This housing guides the air of a floor robot's suction fan, about 4 l/s at up to 600 Pa. 60,000 a year. Datum: floor, robot centre, x rearward, y to the right, mm.
- Impeller: 50 across, axis (111.3, 0), z 21.3 to 29.7, anticlockwise from above, inlet below.
- Chassis duct, open on top at z 19: y ±20, from x 41 to the fan; this part must close it.
- Dirt box: sends its air down through an opening at x 43 to 53, y ±19; a foam gasket lies on this part at z 20.6.
- Exhaust shaft in the chassis, open on top at z 19: x 79.3 to 102.3, left side, radius 121.5 to 139.6.
- Cover with motor: sits at z 32; 2.2 mm screws at (128, 28.7), (128, -24.7), (86.2, 25.1), (76.7, -100).
- Chassis bosses, z 19, for 2.6 mm screws: (113.3, -35), (113.3, 39).

Three openings at one level suggest one floor for all of them. A plate from z 19 to 20.6 closes the chassis duct, carries the gasket round the box's port and forms the bottom of the scroll. That saves a separate duct roof and its joint.

The scroll is a circle of radius 30, set 2.8 mm off the impeller's axis. The gap round the impeller therefore runs from 2.2 to 7.8 mm without a spiral wall. A 24 mm eye admits the air at 4000/452 = 9 m/s. The outlet channel, 23 mm wide, leads left and opens down through the floor into the exhaust shaft.

Walls of 1.7 mm at the foot rise to the cover at z 32, where the draft on both faces leaves 1.4 mm. Four posts for its screws stand on the outside of the wall, clear of the air.

All openings and walls run vertically, so ABS is injection moulded in a plain two-part mould. Two ears take the chassis screws.

The part in CadQuery (millimetres):

```python
"""Fan scroll. The scroll's floor runs forward as the roof of the air duct, and its outlet opens downward into the exhaust's shaft."""

from math import acos, cos, radians, pi, sin, tan
import cadquery as cq

WALL = 2.0
RIB = 1.7
DRAFT = 0.7
ROOT = 0.8
CLEAR = 2.9
BOSS = 5.6
SMALL_PILOT = 1.7
SMALL_BOSS = 4.4
RADIUS = 150
PORT = (43, 53, 19)
FAN_X = 111.3
FAN_EYE = 24
VOLUTE, VOLUTE_R, OUTLET_WIDTH, OUTLET_END = (109.3, 2), 30, 23, 139.6
OUTLET_X = VOLUTE[0] - VOLUTE_R
DUCT_X, DUCT_HALF, DUCT_TOP, SCROLL_FLOOR, SCROLL_RIM = 41, 20, 19, 20.6, 32
FAN_EARS, FAN_POST_ANGLES, OUTLET_POST = ((113.3, -35), (113.3, 39)), (55, -55, 135), -100
VENT_IN = 122.5
FAN_POSTS = [(VOLUTE[0] + (VOLUTE_R + 2.6) * cos(radians(a)), VOLUTE[1] + (VOLUTE_R + 2.6) * sin(radians(a))) for a in FAN_POST_ANGLES] + [(OUTLET_X - 2.6, OUTLET_POST)]


def growth(z0, z1, draft):
    """How far a drafted wall has moved outward at z1; a positive draft narrows."""
    return -abs(z1 - z0) * tan(radians(draft))


def disc(d, z0, z1, draft=DRAFT, x=0, y=0):
    """A drafted disc of diameter d at z0, with its seam to the lower left."""
    (low, r_low), (high, r_high) = sorted([(z0, d / 2), (z1, d / 2 + growth(z0, z1, draft))])
    cone = cq.Solid.makeCone(r_low, r_high, high - low, cq.Vector(x, y, low), cq.Vector(0, 0, 1))
    return cq.Workplane(obj=cone).rotate((x, y, 0), (x, y, 1), 225)


def loft(first, last):
    return cq.Workplane(obj=cq.Solid.makeLoft([first, last], True))


def stadium(a, b, width, z0, z1, draft):
    """A drafted slot along y, from centre a to centre b."""
    def wire(z, by):
        return (
            cq.Workplane("XY", origin=(a[0], (a[1] + b[1]) / 2, z))
            .slot2D(abs(b[1] - a[1]) + width + 2 * by, width + 2 * by, 90)
            .val()
        )

    return loft(wire(z0, 0), wire(z1, growth(z0, z1, draft)))


def duct_roof(z0, z1, draft, r=2):
    x0, x1, half = DUCT_X - WALL, VOLUTE[0], DUCT_HALF + 3

    def wire(z, by):
        return (
            cq.Workplane("XY", origin=((x0 + x1) / 2, 0, z))
            .rect(x1 - x0 - 2 * r, 2 * half - 2 * r)
            .offset2D(r + by)
            .val()
        )

    return loft(wire(z0, 0), wire(z1, growth(z0, z1, draft)))


def outlet(more, z0, z1, draft):
    """From the fan's scroll out to the left, to the far side of the exhaust's shaft."""
    by = growth(z0, z1, draft)
    x0, x1 = OUTLET_X - more, OUTLET_X + OUTLET_WIDTH + more
    return (
        cq.Workplane("XZ", origin=(0, VOLUTE[1], 0))
        .polyline([(x0, z0), (x1, z0), (x1 + by, z1), (x0 - by, z1)])
        .close()
        .extrude(RADIUS + VOLUTE[1])
        .intersect(disc(2 * (OUTLET_END + more), z0, z1, draft))
    )


def volute(more, z0, z1, draft=DRAFT):
    return outlet(more, z0, z1, draft).union(disc(2 * (VOLUTE_R + more), z0, z1, draft, *VOLUTE))


def outlet_room(z0, z1, draft, r=1.2):
    """The inside of the outlet, with its outside corners rounded."""
    x0, x1 = OUTLET_X, OUTLET_X + OUTLET_WIDTH
    reach = OUTLET_END - r
    a0, a1 = -acos((x0 + r) / reach), -acos((x1 - r) / reach)
    y0, y1 = reach * sin(a0), reach * sin(a1)

    def polar(radius, angle, x=0, y=0):
        return (x + radius * cos(angle), y + radius * sin(angle))

    def wire(z, by):
        end = OUTLET_END + by
        return (
            cq.Workplane("XY", origin=(0, 0, z))
            .moveTo(x0 - by, VOLUTE[1])
            .lineTo(x0 - by, y0)
            .threePointArc(polar(r + by, (a0 - pi) / 2, x0 + r, y0), polar(end, a0))
            .threePointArc(polar(end, (a0 + a1) / 2), polar(end, a1))
            .threePointArc(polar(r + by, a1 / 2, x1 - r, y1), (x1 + by, y1))
            .lineTo(x1 + by, VOLUTE[1])
            .close()
            .val()
        )

    return loft(wire(z0, 0), wire(z1, growth(z0, z1, draft)))


def pilot(d, mouth, end):
    """The hole for a thread-forming screw, with its lead-in."""
    lead = 0.3 if end > mouth else -0.3
    return (
        cq.Workplane("XZ")
        .polyline([(0, mouth), (d / 2 + 0.25, mouth), (d / 2, mouth + lead), (d / 2 - 0.01 * abs(end - mouth), end), (0, end)])
        .close()
        .revolve(360, (0, 0, 0), (0, 1, 0))
    )


# The floor
scroll = volute(RIB, SCROLL_FLOOR, DUCT_TOP, -DRAFT)
scroll = scroll.union(duct_roof(SCROLL_FLOOR, DUCT_TOP, -DRAFT))
for post in FAN_POSTS:
    scroll = scroll.union(disc(SMALL_BOSS + 0.2, SCROLL_FLOOR, DUCT_TOP, -DRAFT, *post))
for ear in FAN_EARS:
    scroll = scroll.union(stadium(ear, (ear[0], 0.8 * ear[1]), BOSS + 1.4, SCROLL_FLOOR, DUCT_TOP, -DRAFT))

# The scroll's wall
scroll = scroll.union(volute(RIB, SCROLL_FLOOR, SCROLL_RIM))
room = (
    outlet_room(SCROLL_FLOOR, SCROLL_RIM, -DRAFT)
    .union(disc(2 * VOLUTE_R, SCROLL_FLOOR, SCROLL_RIM, -DRAFT, *VOLUTE))
    .faces("<Z")
    .edges()
    .fillet(ROOT)
)
scroll = scroll.cut(room)

# The screw posts
for post in FAN_POSTS:
    scroll = scroll.union(disc(SMALL_BOSS + 0.2, SCROLL_FLOOR, SCROLL_RIM, DRAFT, *post))
for x, y in FAN_POSTS:
    scroll = scroll.cut(pilot(SMALL_PILOT, SCROLL_RIM, SCROLL_FLOOR).translate((x, y, 0)))

# The openings in the floor
thickness = SCROLL_FLOOR - DUCT_TOP
floor = cq.Workplane("XY", origin=(0, 0, DUCT_TOP))
port = (
    floor.center((PORT[0] + PORT[1]) / 2, 0)
    .rect(PORT[1] - PORT[0], 2 * PORT[2])
    .extrude(thickness)
    .edges("|Z")
    .fillet(2)
)
eye = cq.Workplane("XY", origin=(FAN_X, 0, DUCT_TOP)).circle(FAN_EYE / 2).extrude(thickness)
# Where the outlet turns down into the exhaust's shaft
exhaust = (
    cq.Workplane("XY", origin=(0, 0, DUCT_TOP))
    .circle(OUTLET_END - 1)
    .circle(VENT_IN)
    .extrude(thickness)
    .intersect(
        cq.Workplane("XY", origin=(OUTLET_X + OUTLET_WIDTH / 2, -RADIUS / 2, DUCT_TOP - 1))
        .rect(OUTLET_WIDTH - 2, RADIUS)
        .extrude(thickness + 2)
    )
)
ear_holes = (
    cq.Workplane("XY", origin=(0, 0, DUCT_TOP))
    .pushPoints(FAN_EARS)
    .circle(CLEAR / 2)
    .extrude(thickness)
)
scroll = scroll.cut(port).cut(eye).cut(exhaust).cut(ear_holes)

result = scroll
```
